- Spins at up to 15,000 rpm and throws liquid off its rim as fine droplets.
- Datum: the shaft's shoulder, on its axis; z up, in mm.
- Shaft: 10 mm above the shoulder; below it 8 mm, with a flat 3.2 from the axis and an M8 x 1 thread down to z -10. A thin nut, 13 across flats and 4 high, holds the disc from below.
- Liquid: 2.8 L/min from eight jets that point straight down at radius 11.3. They leave a fixed ring whose underside is at z +1.
- Around it: a ring of fixed teeth, inner radius 39.5, from z -7 to -1. The disc must throw the liquid against them.
- Drive torque: 0.15 N m.
- Farm chemicals and grit.
- 8,000 a year.

At 15,000 rpm the part must be light, true and the same every time, and it lives in chemicals. Acetal, injection-moulded, gives that at 8,000 a year.

The disc is 72 mm across, 3.5 mm short of the teeth, with a rim speed of 57 m/s. Spinning loads it to only 4 or 5 MPa. The plate is 2.2 mm thick.

The jets fall on a cone round the hub, from radius 8.5 to 13.5, which turns the liquid outward. Twenty-four vanes, 1.5 mm wide, then carry it round and fling it off; on a smooth plate it would slip.

The D-shaped bore takes the torque from the shaft's flat, so the nut only clamps. The nut lies in a hollow 4 mm deep under the hub and does not stick out below.

CAD program (CadQuery, mm):

```python
"""Spray disc. The jets fall on the hub's cone, and vanes fling the liquid against the fixed teeth; the nut lies in the hub's hollow.
The shaft's shoulder, the brief's datum, is at z -290 here."""

import math
import cadquery as cq

SPRAY_DISC_D = 72
SPRAY_DISC_Z = -297

r, z = SPRAY_DISC_D / 2, SPRAY_DISC_Z

spinner = (
    cq.Workplane("XZ")
    .polyline([
        (0, z + 7), (8.5, z + 7), (13.5, z + 2.2), (r - 0.1, z + 2.2),
        (r, z), (9, z), (8.8, z + 4), (0, z + 4),
    ])
    .close()
    .revolve(360, (0, 0, 0), (0, 1, 0))
)

vanes = (
    cq.Workplane("XY", origin=(0, 0, z + 2))
    .polarArray((14 + r - 1) / 2, 0, 360, 24)
    .rect(r - 1 - 14, 1.5)
    .extrude(3)
)

bore_r, flat_x = 8.1 / 2, 3.25
flat_y = math.sqrt(bore_r**2 - flat_x**2)
bore = (
    cq.Workplane("XY", origin=(0, 0, z))
    .moveTo(flat_x, flat_y)
    .threePointArc((-bore_r, 0), (flat_x, -flat_y))
    .close()
    .extrude(8)
)

result = spinner.union(vanes).cut(bore)
```
